At the top of a press's ball screw, a belt pulley is clamped down on the inner ring of a 6304 bearing by an M8 screw with 15 to 20 kN, and that inner ring needs an abutment below it. The screw's shaft is 20 mm across there and offers only a narrow land, 23 mm in diameter, 6 mm under the bearing, with an undercut at its foot. The bearing's inner ring has a 1.1 mm corner radius at its bore and is 30.2 mm across, and its seal, which stands still, begins just outside that; 150 presses are built a year.

The bearing cannot sit on the land directly. Its corner radius starts the flat at 22.2 mm, so a 23 mm land would touch only 28 mm², and 20 kN would give over 700 MPa. A ring in between spreads the force: at 29 mm across it supports the bearing on about 260 mm², and it still ends inside the inner ring, clear of the seal.

Its own underside has to use every bit of the land. The bore is 20.1 mm and the edges are only broken by 0.15 mm, which leaves 89 mm² and 20,000 / 89 = 225 MPa. An ordinary 0.5 mm chamfer would leave 66 mm² and raise that to about 300 MPa.

C45 carries this pressure. The ring is turned from tube and faced parallel to 6 mm, because a wedge would tilt the bearing.

CAD program (OpenSCAD, mm):

```openscad
// Shoulder ring. Abutment for the 6304; its edges are only broken, so that it bears on the whole of the screw's land.

$fn = 96;

top_bearing = [20, 52, 15];
shoulder_ring_h = 6;
pulley_spacer_d = 29;

shaft = top_bearing[0];
d = pulley_spacer_d;
length = shoulder_ring_h;
edge = 0.15;

// A ring about z with all four of its edges chamfered.
module ring(bore, d, z0, z1, edge) {
    ri = bore / 2;
    ro = d / 2;
    rotate_extrude()
        polygon([
            [ri + edge, z0], [ro - edge, z0],
            [ro, z0 + edge], [ro, z1 - edge],
            [ro - edge, z1], [ri + edge, z1],
            [ri, z1 - edge], [ri, z0 + edge]
        ]);
}

ring(shaft + 0.1, d, 0, length, edge);
```
